Technicians take this cover off to reach the electronics in a robot's wrist joint. Datum: joint axis z, with z = 0 at the side branch's axis and 0° toward the branch.

- Housing: 77 mm across. Its rim is slanted 13°, higher toward the branch, with its centre at z = 32.5.
- In the rim: a rebate of 37.95 mm radius, 3.5 mm deep, holding a sponge ring 1.5 mm wide and 3 mm high, to be squeezed to about 2 mm.
- Three posts with M3 threads end at z = 56.5, on a 62 mm circle at 60°, 180° and 300°.
- Wires arch up to z = 57 within 25 mm of the axis.
- Room outside: 88 mm across, up to z = 69.
- Screw heads must not catch on clothing.
- Knocks from rental use; IP54; 0 to 45 °C.
- 9,000 a year.

A tough, light cover at this volume is a moulding, here in PC-ABS with a 2 mm wall. The skirt has 1.5° of draft, and a 3 mm radius rounds its shoulder.

The top stands at z = 62, so the inside at z = 60 clears the wires by 3 mm. Three notches, 3.5 mm deep, bring the floor down onto the posts at z = 56.5. An M3 cap head with a thin sealing washer would also be 3.5 mm high and end at z = 62. But the notches are open to the side, and the top slopes down to z = 60 within the head's width: the head's outer edge would stand up to 2 mm proud there and could catch on clothing. The screws are therefore M3 button heads, 1.65 mm high. With the washer these end at z = 60.65, and their domes stay below the cap's surface beside them.

A lip reaches 1.5 mm into the 3.5 mm rebate and leaves the sponge 2 mm. The lip has 0.15 mm of play at the side, and the edge stays 0.15 mm off the rim. The posts, and not the rim, therefore set the squeeze.

A raised bead follows the slanted edge on the outside, and two shallow facets run along the top.

The part in CadQuery (millimetres):

```python
"""Small cap."""

from math import cos, radians, sin, tan

import cadquery as cq

BARREL = 77
RIM = 32.5
SLANT = 13
TOP = 62
CAP_WALL = 2
CAP_EDGE = 3
CAP_BEAD = 5
FACET = 23
POST_PCD = 62
CLEAR = 3.4
CAP_NOTCH = 3.5
CAP_LIP = 1.5
CAP_PLAY = 0.15
R = BARREL / 2
LIP = R - CAP_WALL + 1.3


def lean(length, angle):
    return length * tan(radians(angle))


def round_piece(points):
    """A round piece from its (r, z) corners."""
    return cq.Workplane("XZ").polyline(points).close().revolve()


def above_rim(lift):
    """The space above the housing's slanted rim, raised by lift."""
    a = radians(SLANT)
    rim_plane = cq.Plane(origin=(0, 0, RIM), xDir=(cos(a), 0, sin(a)), normal=(-sin(a), 0, cos(a)))
    return cq.Workplane(rim_plane).workplane(offset=lift).rect(120, 120).extrude(60)


def register(r, depth, height):
    """The slanted slice of a slim cone by which the cap's lip sits in the housing's rebate."""
    rise = R / 2
    cone = round_piece([(0, RIM - rise), (r - lean(rise, 0.6), RIM - rise), (r + lean(rise, 0.6), RIM + rise), (0, RIM + rise)])
    return cone.intersect(above_rim(-depth)).cut(above_rim(height))


def cap_form(inset):
    """The cap's outside, or with inset its inside: drafted skirt, round shoulder, raised top with two facets, three screw notches."""
    top, foot = TOP - inset, RIM - lean(R + 3, SLANT) - CAP_LIP
    r0 = R + 0.2 - inset
    r1 = r0 - lean(top - 2 - foot, 1.5)
    crown = R - CAP_EDGE - 2.2 - inset / 2
    form = (
        round_piece([(0, foot), (r0, foot), (r1, top - 2), (crown, top - 2), (crown - 2, top), (0, top)])
        .edges(cq.selectors.RadiusNthSelector(-2))
        .fillet(CAP_EDGE - inset)
    )
    for side in (1, -1):
        facet = cq.Plane(origin=(0, side * FACET, top), xDir=(1, 0, 0), normal=(0, side * 3.2, R - FACET))
        form = form.cut(cq.Workplane(facet).rect(100, 100).extrude(10))
    width = 7 + 2 * inset
    notches = (
        cq.Workplane("XY", origin=(0, 0, top - CAP_NOTCH))
        .polarArray(POST_PCD / 2 + 8, 60, 360, 3)
        .slot2D(16 + width, width)
        .extrude(CAP_NOTCH + 1, taper=-5)
    )
    form = form.cut(notches)
    if not inset:
        bead = (
            round_piece([(0, foot), (r0 + 1.2, foot), (r1 + 1.5, top), (0, top)])
            .cut(above_rim(CAP_BEAD + 1))
            .edges("%ELLIPSE")
            .chamfer(1)
        )
        form = form.union(bead).intersect(above_rim(CAP_PLAY))
        form = form.union(register(LIP, CAP_LIP, 1))
    return form


part = cap_form(0).cut(cap_form(CAP_WALL))

# for M3 button heads: cap heads would stand proud
screw_holes = (
    cq.Workplane("XY", origin=(0, 0, TOP))
    .polarArray(POST_PCD / 2, 60, 360, 3)
    .circle(CLEAR / 2)
    .extrude(-(CAP_NOTCH + CAP_WALL))
)

result = part.cut(screw_holes)
```
